A geared motor steers the drive wheel of a driverless truck through a pinion and a gear ring. The pinion is wanted, 300 a year.

- Mesh with an external ring: module 3, 85 teeth, 20° pressure angle, 153 mm between the axes.
- The ring's teeth are 20 mm wide and start 6 mm above the base plate.
- The motor shaft comes from above, 20 mm in diameter, and ends 4 mm above the base plate. It has a 6 × 6 × 25 mm key.
- The motor's plate is 40 mm above the base plate; nothing may rub on either.
- Torque: 33 N m rated, 66 N m peak, in both directions, mostly small corrections.
- It must not creep along the shaft.
- Greased, indoors, with some dust.

The centre distance fixes the tooth count: 2 × 153 / 3 − 85 = 17. That is about the fewest a 20° hob cuts without harmful undercut.

At peak, 66 N m on a 25.5 mm pitch radius is 2.6 kN at the teeth. Over 20 mm of face, with a form factor of 0.30, the root sees about 144 MPa. 42CrMo4 carries that with ample reserve for constant reversing.

The blank is turned and bored, then hobbed. Its face is 22 mm wide, so it covers the ring's teeth with 2 mm over. A 40 mm hub of 12 mm adds length for the key and takes an M6 set screw opposite it, which stops the creep. The whole pinion is 34 mm high: 4 mm clear below and 2 mm above. Between the broached keyway and the tooth roots, 9 mm of steel remain.

CAD program (CadQuery, mm):

```python
"""Pinion. z = 0 is its lower face, 4 mm above the base plate; the hub is on top."""

import math
import cadquery as cq

MODULE = 3
PINION_TEETH = 17
BACKLASH = 0.15
PINION_FACE = 22
PINION_HUB = 40
PINION_HUB_H = 12
SHAFT_D = 20
KEY_W = 6
KEYWAY_TO = 12.8


def sin(a):
    return math.sin(math.radians(a))


def cos(a):
    return math.cos(math.radians(a))


def turned(profile):
    """Revolves corners (diameter, z) about z."""
    return cq.Workplane("XZ").polyline([(d / 2, z) for d, z in profile]).close().revolve(360, (0, 0, 0), (0, 1, 0))


def tooth_gaps(teeth, height):
    """What the hob takes from a blank: involute teeth at 20 degrees are left, one of them on +x."""
    pitch = MODULE * teeth / 2
    base, tip, root = pitch * cos(20), pitch + 1.1 * MODULE, pitch - 1.25 * MODULE
    involute = lambda r: math.degrees(math.sqrt(max(r * r / base**2 - 1, 0)) - math.acos(min(base / r, 1)))
    half = lambda r: math.degrees((math.pi * MODULE / 2 - BACKLASH) / (2 * pitch)) + involute(pitch) - involute(r)
    foot = root + 0.3 * MODULE
    flank = [(r, half(r)) for r in (foot + (tip - foot) * k / 5 for k in range(6))]
    toe = half(foot) + math.degrees(0.15 * MODULE / root)
    polar = lambda r, a: (r * cos(a), r * sin(a))
    gaps = cq.Workplane("XY").circle(tip + MODULE).moveTo(*polar(root, -toe))
    for a in (360 * k / teeth for k in range(teeth)):
        rising = [polar(r, a - h) for r, h in flank]
        falling = [polar(r, a + h) for r, h in reversed(flank)]
        gaps = (
            gaps.lineTo(*rising[0])
            .spline(rising[1:], includeCurrent=True)
            .threePointArc(polar(tip, a), falling[0])
            .spline(falling[1:], includeCurrent=True)
            .lineTo(*polar(root, a + toe))
            .threePointArc(polar(root, a + 180 / teeth), polar(root, a + 360 / teeth - toe))
        )
    return gaps.close().extrude(height, clean=False)


PINION_H, PINION_D = PINION_FACE + PINION_HUB_H, MODULE * (PINION_TEETH + 2)
PINION_OUT = [(PINION_D, 0), (PINION_D, PINION_FACE), (PINION_HUB, PINION_FACE), (PINION_HUB, PINION_H - 0.5), (PINION_HUB - 1, PINION_H)]
PINION_BORE = [(SHAFT_D + 1, PINION_H), (SHAFT_D, PINION_H - 0.5), (SHAFT_D, 0.5), (SHAFT_D + 1, 0)]

keyway = cq.Workplane("XY").box(KEYWAY_TO, KEY_W, PINION_H, centered=(False, True, False))
screw_hole = cq.Workplane("YZ", origin=(0, 0, PINION_H - PINION_HUB_H / 2)).circle(6 / 2).extrude(-PINION_HUB / 2)

pinion = (
    turned(PINION_OUT + PINION_BORE)
    .cut(keyway)
    .cut(screw_hole)
    .cut(tooth_gaps(PINION_TEETH, PINION_FACE), clean=False)
)

result = pinion
```
